A pipette's volume wheel has to stay where the user leaves it, in 20 steps a turn. The part wanted here gives that click and also closes the counter from above.

Datum: the wheel's axis, and the top of a support pillar as height 0.
- Wheel face at −0.3 mm, with 20 V notches (45° flanks, 0.62 mm deep) at radius 6 mm. Its hub, 8.6 mm in diameter, stands up into this part.
- Pillar, 2 mm across its top, at x 11.0, y 5.5 mm.
- A 1.5 mm steel pin at x 6.8, y 4.9 mm, ending at +2.8 mm; this part must hold it.
- Body: round bay of 7 mm radius, open toward +y and, beyond y 1.2 mm, to both sides; ceiling at +3.2 mm. On the −y side is a window 6.4 mm wide, which can stop rotation; its pane lies at y −7.3 mm.
- Click force: about 0.5 N in a notch, below 2 N between notches.
- Annual quantity: 50,000.

A separate spring would be one more small piece to handle, so the ring carries its own. It is moulded in acetal, which bends repeatedly without taking much set.

The ring is 2.8 mm high with a radius of 6.85 mm. A slot splits it, and from there an arm runs back around the hub, thinned to 1.6 mm. Its rate is about 2 N/mm, to be tested. The boss under it is moulded 0.3 mm lower than the notch needs, which gives 0.6 N at rest and 0.8 × 2 = 1.6 N between notches. The root then sees an estimated 20 MPa, also to be tested. The boss has 45° flanks to match the notches and a flat end 0.2 mm wide, so it sits 0.5 mm deep in them.

An ear reaches the pin and on to the pillar, which sets the ring's height and so the preload. The pin's hole is six-sided, 1.4 mm across flats: the flats crush and grip despite moulding tolerance. A lug 6.44 mm wide wedges in the window.

CAD program (CadQuery, mm):

```python
"""Click ring."""

import math

import cadquery as cq

WINDOW = (6.4, 20.6)
BAY_R = 7
MODULE = 0.6
WHEEL_TEETH = 20
PINION_TEETH = 8
HUB_D = 8.6
PINION_ANGLE = 36
AXLE_HOLE = 1.4
PILLAR_AT, PILLAR_D = cq.Vector(11, 5.5), 2.3
PINION_DISTANCE = MODULE * (WHEEL_TEETH + PINION_TEETH) / 2
PINION_AT = cq.Vector(
    PINION_DISTANCE * math.cos(math.radians(PINION_ANGLE)),
    PINION_DISTANCE * math.sin(math.radians(PINION_ANGLE)),
)
CLICK_H, CLICK_T, CLICK_ROOT, CLICK_R, CLICK_DEPTH, CLICK_PRELOAD, CLICK_GAP, BOSS_LAND = 2.8, 1.6, -3.8, 6, 0.5, 0.3, 0.3, 0.2


def counter_plate(radius, height):
    """The ring's plate: a lug wedges in the body's window, an ear holds the axle and reaches on to the pillar."""
    lug = WINDOW[0] / 2 + 0.02
    reach = PILLAR_AT - PINION_AT
    reach_angle = math.degrees(math.atan2(reach.y, reach.x))
    return (
        cq.Workplane("XY")
        .circle(radius)
        .extrude(height)
        .polyline([(-lug, -5), (-lug, -6.85), (0.15 - lug, -7.15), (lug - 0.15, -7.15), (lug, -6.85), (lug, -5)])
        .close()
        .extrude(height)
        .pushPoints([PINION_AT * 0.85])
        .slot2D(PINION_DISTANCE * 0.3 + 4, 4, PINION_ANGLE)
        .extrude(height)
        .pushPoints([(PINION_AT + PILLAR_AT) * 0.5])
        .slot2D(reach.Length + PILLAR_D + 0.1, PILLAR_D + 0.1, reach_angle)
        .extrude(height)
        .pushPoints([PINION_AT])
        .polygon(6, AXLE_HOLE / math.cos(math.pi / 6))
        .cutBlind(height)
    )


# A split ring, pressed onto the axle down to the pillar. Its free arm presses a boss into the notches with 0.6 N, and with 1.6 N between them
# It is drawn as moulded, with the boss its preload deep into the notch
land, drop = BOSS_LAND / 2, CLICK_GAP + CLICK_DEPTH + CLICK_PRELOAD
ring = counter_plate(BAY_R - 0.15, CLICK_H)
ring = ring.cut(cq.Workplane("XY").circle(HUB_D / 2 + 0.15).extrude(CLICK_H))

# frees the arm
ring = ring.cut(cq.Workplane("XY").moveTo(-0.3, 0.2).circle(HUB_D / 2 + 0.25).extrude(CLICK_H))
ring = ring.cut(cq.Workplane("XY").moveTo(1.6, 0).rect(1.4, 10, centered=False).extrude(CLICK_H))

thinning = (  # runs out in a ramp at the root
    cq.Workplane("YZ", origin=(-8, 0, 0))
    .polyline([(CLICK_ROOT - 2, CLICK_H), (CLICK_ROOT, CLICK_T), (8, CLICK_T), (8, CLICK_H)])
    .close()
    .extrude(10)
)
boss = (
    cq.Workplane("XZ", origin=(0, CLICK_R, 0))
    .polyline([(-land, -drop), (land, -drop), (land + drop, 0), (-land - drop, 0)])
    .close()
    .extrude(0.55, both=True)
)

result = ring.cut(thinning).union(boss)
```
